At each corner of the cart an ultrasonic sensor looks out along the track through a round 80 mm opening in the skirt. Design its holder.

Datum: the outer face of a 20 mm steel frame plate, on the opening's axis. The skirt's inner face is 87 mm in front of it. The plate has a 32 mm hole on the axis and two 6.6 mm holes, 31 mm above and below it, for M6 screws from behind. The sensor is an M18 x 1 barrel. Its lock nut sits in the plate's hole, up against the datum, and the barrel reaches 61 mm forward from there. A steel bracket's top edge runs 55 mm below the axis.

The view must be open, and from outside one should see a clean black recess, not the frame. Dry, dusty hall, occasional knocks. 80 a year.

Black acetal rod is coloured right through, so a scratch doesn't show and nothing needs painting. It also turns and threads cleanly, and 80 a year wouldn't pay for a mould.

The diameter is 90 mm, the rod's own. That is 10 mm more than the opening, so its rim hides the frame behind, and it still clears the bracket by 10 mm. At 86 mm long it ends 1 mm short of the skirt and never pushes on it.

The front is a cup, 80 mm wide and 17 mm deep, in line with the opening. An M18 x 1 thread runs 36 mm in from the back and holds the barrel. Ahead of it the bore opens to 19 mm. The sensor's face stands 8 mm behind the cup's floor, out of the way of knocks. Nothing lies in front of it, but bore and cup may narrow its field, so that is to be tested.

Two M6 threads in the back, 18 mm deep, take the screws through the plate.

The model, in build123d:

```python
"""Port insert."""

from build123d import *

LENGTH = 2200
PORT_D = 80
PORT_RECESS = 21
GIRDER_END = 990
CORNER_PLATE_T = 20
INSERT_D, INSERT_L, INSERT_SCREWS, INSERT_TAP, INSERT_THREAD = 90, 86, 62, 18, 36  # behind the panel
X, Y, Z = Vector(1, 0, 0), Vector(0, 1, 0), Vector(0, 0, 1)
SIDES = (-1, 1)
DOWN = (Align.CENTER, Align.CENTER, Align.MAX)


def at(x, y, z, axis=Z, across=None):
    """A place whose own z lies along axis, and its own x along across."""
    return Location(Plane((x, y, z), across or (Y if abs(axis.X) > 0.9 else X), axis))


def drill(places, d, depth):
    """Holes that go depth into the piece against each place's own z."""
    with Locations(*places):
        Cylinder(d / 2, depth, align=DOWN, mode=Mode.SUBTRACT)


def outline(points, plane=Plane.XY, radius=0):
    with BuildSketch(mode=Mode.PRIVATE) as sketch:
        with BuildLine():
            Polyline(*points, close=True)
        make_face()
        if radius:
            fillet(sketch.vertices(), radius)
    return plane * sketch.sketch


def turned(points):
    """A body of revolution about z, from (radius, z) points."""
    revolve(outline(points, Plane.XZ), Axis.Z)


INSERT_FACE = LENGTH / 2 - PORT_RECESS - GIRDER_END - CORNER_PLATE_T

with BuildPart() as part:
    turned([(9, 0), (INSERT_D / 2, 0), (INSERT_D / 2, INSERT_L), (PORT_D / 2, INSERT_L), (PORT_D / 2, INSERT_FACE), (9.5, INSERT_FACE), (9.5, INSERT_THREAD), (9, INSERT_THREAD)])
    drill([at(0, s * INSERT_SCREWS / 2, 0, -Z) for s in SIDES], 6, INSERT_TAP)

result = part.part
```
